The middle case of a waterproof steering servo joins a deck above to a plate below, 21.8 mm apart and both 40.36 × 20.16 mm outside, and carries off the heat of a motor that makes 11 W at stall on 6 V, cut to 1.2 W by the controller after 2 s. From the middle of its underside, x toward the motor: the motor is 17 mm across and stands upright at x 10.19, from height 1.3 to 19.3; a 1 mm circuit board, 17.6 mm wide from x −18.9 to 1.4 and notched 2.6 mm square at its two outer corners for the screws, has its top at height 4.7, and two wires reach it from under the motor; a sensor 15.4 mm wide hangs at x −10.3 to 10 mm below the top; a boss of the deck, 5.8 mm across, hangs at x 0.7 to 2.5 mm below the top; and 2 mm screws pass at (±17.8, ±7.7). Deck and plate locate with 37.8 × 17.6 mm plugs, 1.5 and 1.1 mm deep, and their seals bear 1.6 mm outside the rectangle of the screws; the car leaves 42 × 22 mm, and 50,000 are needed a year.

Heat decides the material: 6063 aluminium conducts hundreds of times better than a filled plastic. The motor, screws and sensor all run parallel to the height, so one extruded section serves, sawn to length and anodised against water.

The motor gets a round cradle of 8.75 mm radius, which leaves 0.25 mm for heat paste. A 1 mm wall parts it from the bay for sensor and board. The screw channels are 2.3 mm wide and open inward through 1.6 mm mouths. The 2 mm screws can't escape, and the die needs two cores instead of six.

Both ends are milled out to 38 × 17.8 mm, which gives the plugs 0.1 mm of play a side and leaves a 1.2 mm rim. The seals bear on that rim, 0.4 mm out from its inner edge. The upper rebate is 2.8 mm deep, which cuts the cradle wall back 0.3 mm clear of the deck's boss. The lower rebate is 4.7 mm deep: its floor is the ledge for the board's top face, and it cuts the cradle wall back so that the motor's wires pass under it.

The model, in FreeCAD:

```python
"""Middle case."""

import math
import FreeCAD as App
import Part
from FreeCAD import Vector

BODY_L, BODY_W, BODY_R = 40.4, 20.2, 0.7
CASE_H = 21.8
WALL = 1.2
SCREW_X, SCREW_Y = 17.8, 7.7
REGISTER = 1.2  # both rebates reach this far outside the rectangle through the screws
# gears: module, teeth, shift, width, pressure angle
MOTOR_PINION, WHEEL_1 = (0.3, 10, 0.3, 1.4, 20), (0.3, 53, -0.3, 1.0, 20)  # the servo's gears set the motor's place
PINION_3, OUTPUT_WHEEL = (0.4, 13, 0.1, 5.1, 25), (0.4, 42, -0.1, 4.8, 25)
MOTOR_RELIEF = 0.04  # added to the centre distance of the motor's pinion and its wheel


def centre_distance(pinion, wheel):
    module, teeth = pinion[:2]
    return module * (teeth + wheel[1]) / 2


OUTPUT_X = -10.3
CENTRE_PIN_X = OUTPUT_X + centre_distance(PINION_3, OUTPUT_WHEEL)
MOTOR_X = CENTRE_PIN_X + centre_distance(MOTOR_PINION, WHEEL_1) + MOTOR_RELIEF
CASE_WALL, CRADLE_WALL = 1.35, 1
CHANNEL_D, CHANNEL_MOUTH, LUG_R = 2.3, 1.6, 2.4
CRADLE_PLAY, CRADLE_FILLET, CRADLE_OPENING = 0.25, 0.8, 9
TOP_REBATE, BOTTOM_REBATE = 2.8, 4.7
MOTOR_D = 17
SCREWS = [(x, y) for x in (-SCREW_X, SCREW_X) for y in (-SCREW_Y, SCREW_Y)]


def upright_edges(shape):
    return [e for e in shape.Edges if e.BoundBox.ZLength > 1]


def rounded_box(length, width, height, radius, centre):
    """A box with rounded upright edges, standing on the centre of its base."""
    box = Part.makeBox(length, width, height, centre - Vector(length / 2, width / 2, 0))
    return box.makeFillet(radius, upright_edges(box))


def border(distance, z, height):
    """The outline that keeps a distance from the rectangle through the four case screws."""
    return rounded_box(2 * (SCREW_X + distance), 2 * (SCREW_Y + distance), height, distance, Vector(0, 0, z))


def case_section():
    """The extruded profile: electronics bay, motor cradle and four open screw channels."""
    cradle_r = MOTOR_D / 2 + CRADLE_PLAY
    motor = Vector(MOTOR_X, 0, 0)

    bay_l, bay_w = MOTOR_X + BODY_L / 2 - CASE_WALL, BODY_W - 2 * CASE_WALL
    bay = Part.makeBox(bay_l, bay_w, CASE_H, Vector(MOTOR_X - bay_l, -bay_w / 2, 0))
    bay = bay.cut(Part.makeCylinder(cradle_r + CRADLE_WALL, CASE_H, motor))
    bay = bay.makeFillet(CRADLE_FILLET, [e for e in upright_edges(bay) if e.CenterOfMass.x > 0])
    for x, y in SCREWS[:2]:
        bay = bay.cut(rounded_box(2 * LUG_R, 2 * LUG_R, CASE_H, WALL, Vector(x, y, 0)))

    # the cylinder's seam is turned into the mouth of a screw channel
    cradle = Part.makeCylinder(cradle_r, CASE_H, motor).rotated(motor, Vector(0, 0, 1), 45)
    opening_x = BODY_L / 2 - CASE_WALL - MOTOR_D / 4
    opening = rounded_box(MOTOR_D / 2, CRADLE_OPENING, CASE_H, CRADLE_FILLET, Vector(opening_x, 0, 0))

    section = rounded_box(BODY_L, BODY_W, CASE_H, BODY_R, Vector(0, 0, 0))
    section = section.cut(bay).cut(cradle).cut(opening)

    channel = Part.makeCylinder(CHANNEL_D / 2, CASE_H).fuse(
        Part.makeBox(2 * LUG_R, CHANNEL_MOUTH, CASE_H, Vector(0, -CHANNEL_MOUTH / 2, 0))
    )
    for x, y in SCREWS:
        angle = math.degrees(math.atan2(-math.copysign(1, y), -math.copysign(1, x)))
        turned = channel.rotated(Vector(0, 0, 0), Vector(0, 0, 1), angle)
        section = section.cut(turned.translated(Vector(x, y, 0)))
    return section


case = case_section()
# milled rebates: the lower one is the board's ledge and the way of the motor wires
case = case.cut(border(REGISTER, 0, BOTTOM_REBATE))
case = case.cut(border(REGISTER, CASE_H - TOP_REBATE, TOP_REBATE))

result = case.removeSplitter()
Part.show(result)
```
